On the load port's lift table, two arms slide 50 mm on rails, driven by one lead screw between them. We need the crosspiece that joins the arms and takes the screw's nut. A second slide hangs upside down under the table.

Heights are from the table's face, x from the screw's axis:
- Arms: inner faces at x ±104, from 13 to at least 53 mm high. Their guide pads reach in to x ±96.5, up to 22 mm.
- Nut: axis 28 mm high; spigot 10.2 mm across and 8 mm long; flange 22 mm across with M3 threads at x ±8.
- End stops: posts 15 mm across and 20 mm high at x 44, before and behind the crosspiece.
- Slot sensors at x −64, 13 mm wide and 14 mm high, on feet 26 mm wide whose screw heads stand 6 mm high. Their flag hangs from a face 23 mm high.

The motor can push 0.4 × 2π/0.004 × 0.45 = 283 N, also against a stop. 800 a year, for a cleanroom.

The crosspiece has to pass over some things and run into others, and that gives its stepped outline. I mill it from aluminium 6061, tap three edges in a jig and anodise it.

The bar is 208 mm long and 28 mm high. Its underside, 23 mm above the table, passes 1 mm over the guide pads and takes the sensor flag on two M3 threads.

In the middle a keel reaches down to 8 mm above the table. Without it the 10.5 mm bore for the nut would break out of the bar's lower edge. The keel also meets the stop posts over 12 mm of their height. It ends at x ±53, past the posts' edge at 51.5 and 4.5 mm short of the sensors' bodies. It passes 2 mm over the screws in their feet.

The thickness of 8 mm matches the nut's spigot. With 283 N at mid-span, the section beside the bore sees 283 × 208/4/(32.5 × 8²/6) = 42 MPa, low for 6061.

Each end has two M4 threads, 15 mm apart, for screws through the arm.

The part in build123d (millimetres):

```python
"""Yoke. z = 0 is the middle of the table's thickness, 8 below the table's face."""

from functools import cache
from build123d import *

SIDES = (-1, 1)
X, Y, Z = Vector(1, 0, 0), Vector(0, 1, 0), Vector(0, 0, 1)
PITCH = {2.5: 0.45, 3: 0.5, 4: 0.7, 5: 0.8, 6: 1, 8: 1.25, 10: 1.5}  # ISO 261 coarse
CLEAR = {3: 3.4, 4: 4.5, 5: 5.5, 6: 6.6, 8: 9}  # ISO 273 medium
GUIDE = (27, 13, 35)
GUIDE_H = GUIDE[1]
FLAG_HOLES = [(13, 0), (21, 0)]
NUT_SEAT = 8
NUT_BORE = 10.5
NUT_HOLES = [(s * 8, 0) for s in SIDES]
TABLE_T = 16
TABLE_TOP = TABLE_T / 2
ARM_X = 110
ARM_T = 12
ARM_Z = TABLE_TOP + GUIDE_H
YOKE_SCREW_Z = (17, 32)
YOKE_Z = (16, 31, 59)
YOKE_KEEL = 53
SLIDE_AXIS_Z = 36
SLIDE_FLAG_X = -64
CUT = Mode.SUBTRACT


def at(point, way=Z, x=None):
    """A place whose z points along way."""
    return Plane(origin=point, x_dir=x or (Y if abs(Vector(way).X) > 0.99 else X - Vector(way) * Vector(way).X), z_dir=way).location


def on_y(points, y):
    return [(x, y, z) for x, z in points]


def both(half):
    """A right half and its mirror image, as one run of corners."""
    return [*half, *[(-c[0], *c[1:]) for c in reversed(half)]]


def shifted(corners, du, dv):
    return [(c[0] + du, c[1] + dv, *c[2:]) for c in corners]


def outline(corners):
    """A sketch through corners (u, v) or (u, v, radius)."""
    with BuildSketch() as sketch:
        Polygon(*[c[:2] for c in corners], align=None)
        for c in corners:
            if len(c) > 2 and c[2]:
                fillet(sketch.vertices().sort_by_distance(c[:2])[0], c[2])
    return sketch.sketch


def across(axis, level):
    """The plane across an axis; it takes (y, z), (x, z) or (x, y)."""
    return Plane.YZ.offset(level) if axis == X else Plane.XZ.offset(-level) if axis == Y else Plane.XY.offset(level)


def prism(axis, corners, start, end, mode=Mode.ADD):
    extrude(across(axis, start) * outline(corners), amount=end - start, dir=axis, mode=mode)


def rod(points, way, d, length, mode=Mode.ADD):
    with Locations(*[at(p, way) for p in points]):
        Cylinder(d / 2, length, align=(Align.CENTER, Align.CENTER, Align.MIN), mode=mode)


def drill(points, way, d, depth):
    rod(points, way, d, depth, CUT)


def clear(points, way, m, depth):
    drill(points, way, CLEAR[m], depth)


def tap(points, way, m, depth):
    """Blind threads, drilled two pitches deeper."""
    drill(points, way, m, depth)
    drill(points, way, m - PITCH[m], depth + 2 * PITCH[m])


YOKE_FLAG = at((SLIDE_FLAG_X, 0, YOKE_Z[1]), -Z, -X)


def spots(places, points):
    """Points of a piece, at each of its places."""
    return [(place * Pos(p)).position for place in places for p in points]


@cache
def make_yoke():
    half, (low, step, high), t = ARM_X - ARM_T / 2, YOKE_Z, NUT_SEAT
    with BuildPart() as yoke:
        prism(Y, both([(YOKE_KEEL, low, 2), (YOKE_KEEL, step, 5), (half, step), (half, high)]), -t / 2, t / 2)
        drill([(0, -t / 2, SLIDE_AXIS_Z)], Y, NUT_BORE, t)
        clear(on_y(shifted(NUT_HOLES, 0, SLIDE_AXIS_Z), -t / 2), Y, 3, t)
        tap(spots([YOKE_FLAG], FLAG_HOLES), Z, 3, 6)
        for s in SIDES:
            tap([(s * half, 0, ARM_Z + z) for z in YOKE_SCREW_Z], X * -s, 4, 10)
    return yoke.part


result = make_yoke()
```
